At the far end of a bottle conveyor a 100 mm flat belt turns back round a free-running roller of 58 mm diameter, pulling on it with up to 700 N. The roller runs on a fixed axle through two 6001 bearings, 28 mm outside and 8 mm wide, whose outer sides are 114 mm apart, and side plates stand 3 mm beyond them; the axle between the bearings is 16 mm thick. The opposite roller is crowned and the axle's ends can be adjusted to steer the belt, the area is wiped daily, and the yearly need is 60.

Since no torque passes through it, this roller can be aluminium: about 0.7 kg, so the belt starts it easily. It is turned from bar and bored from both ends.

The body is 58 mm across and 114 mm long, which leaves 7 mm beyond each belt edge and 3 mm to each side plate. It is a plain cylinder, because the other roller's crown and the adjustable axle already steer the belt.

Each end has a seat of 27.99 mm, 8 mm deep, so a bearing presses in flush. Between the seats the bore is 24 mm. Its shoulders stop the outer rings, and it clears the 16 mm axle by 4 mm all round.

At 350 N a bearing, the pressure on each seat is 350 / (28 x 8) = 1.6 MPa. Small chamfers at the mouths start the bearings straight.

The part in CadQuery (millimetres):

```python
"""Idler roller."""

import cadquery as cq

BEAM_W = 120
DRUM_D = 58
SEAT_D = 27.99
SEAT_L = 8
SHOULDER_D = 24
LEAD_IN = 0.5

length = BEAM_W - 6

result = (
    cq.Workplane("XY")
    .circle(DRUM_D / 2)
    .extrude(length)
    .faces(">Z")
    .workplane()
    .cboreHole(SHOULDER_D, SEAT_D, SEAT_L)
    .faces("<Z")
    .workplane()
    .hole(SEAT_D, SEAT_L)
    .faces("<Z or >Z")
    .edges()
    .chamfer(LEAD_IN)
)
```
